Job: hang a 1.5 kg wall ornament, a wooden wheel with a bell, on one screw. The owner hooks it on and lifts it off without tools.

Datum is the wheel's centre, with height measured upward. The wall screw is 4 mm thick with a 7 to 8 mm head, and must rest 117 mm above the datum. A second screw lower down needs the wheel to rise at least 8 mm before it lets go.

The rim's rear ring lies flat on the wall, from radius 81 to 102 mm; up to 3 mm may be cut into it. Above it the next layer reaches 109.5 mm, with its back 9 mm from the wall. The ring has two 3.4 mm holes for countersunk 3 mm screws with 6 mm heads, 9.6 mm to either side and 91 mm up.

A hard tug on the bell gives 65 N downward and 32 N away from the wall. Indoor use; 1,000 a year.

The plate must lie flush in the ring, yet leave room for a screw head in front of it. Above radius 102 mm the rim steps back to 9 mm from the wall, so I put the keyhole there. With 2 mm brass sheet, 7 mm is left for the head.

The entry is 9 mm wide, at 108 mm. A 4.5 mm slot rises from it to 117 mm, so the wheel lifts 9 mm before it comes free.

The outward pull bends the plate at its screws: 32 × 26 = 832 N·mm. Across 18 mm of width between and beside the holes that is about 70 MPa, which rolled C260 brass bears.

The blank is 30 mm wide and runs from 83 to 125 mm, with 5.75 mm of metal above the slot. It is cut from sheet in one pass, then countersunk. Its top shows above the rim, so those corners are rounded to 12 mm.

The model, in OpenSCAD:

```openscad
// Hanger.

$fn = 96;

RING_IN = 81;
RING_OUT = 102;
SCREW_CIRCLE = (RING_IN + RING_OUT) / 2;
REAR_SCREW = 6;  // degrees about the wheel's centre, to either side of the plate's centre line
RING_CLEAR = 3.4;
RING_HEAD = 6;

HANGER_W = 30;
HANGER_T = 2;
HANGER_FROM = 83;
HANGER_TO = 125;
FOOT_R = 3;
TOP_R = 12;

KEY_D = 9;
KEY_SLOT = 4.5;
KEY_AT = 108;
KEY_RISE = 9;

eps = 0.01;

function polar(radius, angle) = [radius * cos(angle), radius * sin(angle)];

function screw_places(angle) =
    [for (side = [-1, 1]) polar(SCREW_CIRCLE, 90 + side * angle)];

module outline() {
    hull()
        for (side = [-1, 1]) {
            translate([side * (HANGER_W / 2 - FOOT_R), HANGER_FROM + FOOT_R])
                circle(r = FOOT_R);
            translate([side * (HANGER_W / 2 - TOP_R), HANGER_TO - TOP_R])
                circle(r = TOP_R);
        }
}

module keyhole() {
    translate([0, KEY_AT])
        circle(d = KEY_D);
    hull()
        for (y = [KEY_AT, KEY_AT + KEY_RISE])
            translate([0, y])
                circle(d = KEY_SLOT);
}

module hanger_blank() {
    linear_extrude(HANGER_T)
        difference() {
            outline();
            keyhole();
        }
}

// 90 degree countersink, flush with the top face
module screw_hole() {
    sink = (RING_HEAD - RING_CLEAR) / 2;
    translate([0, 0, -eps])
        cylinder(d = RING_CLEAR, h = HANGER_T + 2 * eps);
    translate([0, 0, HANGER_T - sink])
        cylinder(r1 = RING_CLEAR / 2, r2 = RING_HEAD / 2 + eps, h = sink + eps);
}

module hanger() {
    difference() {
        hanger_blank();
        for (p = screw_places(REAR_SCREW))
            translate(p)
                screw_hole();
    }
}

hanger();
```
